Please design the tread of the wheel that throws table tennis balls. The ball, 40 mm across, travels along a straight path; the wheel's axis crosses above it, 43.5 mm from the path's centre. A sprung pad on the far side presses the ball against the tread with 14 to 23 N.

The plastic hub is 38 mm across and 16 mm wide. It turns at up to 14,000 rpm, and the ball, rolling between tread and pad, should then leave at about 18 m/s. The tread must grip smooth celluloid-like plastic without marking it.

Centred on the hub, there is room out to 26.5 mm from the axis and 12 mm to either side. Hall dust settles on everything. Dealers will stock spares, but count on 3,000 a year for new machines.

A ball that rolls between a moving tread and a still pad leaves at half the tread's speed. For 18 m/s the surface must run at about 36 m/s, which at 14,000 rpm means a 50 mm diameter. The tread then reaches 1.5 mm into the ball's path, so it always bites.

Natural rubber grips smooth plastic well and is soft enough not to mark it. The ring is 6 mm thick, which lets it give under the ball, and is pressed in a simple two-part mould, parted beside the tread. It is 18 mm wide and overhangs the hub by 1 mm on each side. The outer corners are rounded by 2 mm.

At full speed a loose ring would carry a hoop stress of 950 x 36.7² = 1.3 MPa and stretch off the hub. It is therefore glued, and the bond then holds about 0.3 MPa. The 1.5 mm left around the tread allows for growth at speed.

The model, in FreeCAD:

```python
"""Tyre."""

import FreeCAD as App
import Part
from FreeCAD import Vector

THROW_D = 50
THROW_WIDTH = 18
HUB_D = 38

half = THROW_WIDTH / 2
tyre = Part.makeCylinder(THROW_D / 2, THROW_WIDTH, Vector(0, 0, -half))
tyre = tyre.makeFillet(2, [e for e in tyre.Edges if isinstance(e.Curve, Part.Circle)])
tyre = tyre.cut(Part.makeCylinder(HUB_D / 2, THROW_WIDTH + 2, Vector(0, 0, -half - 1)))

result = tyre
Part.show(result)
```
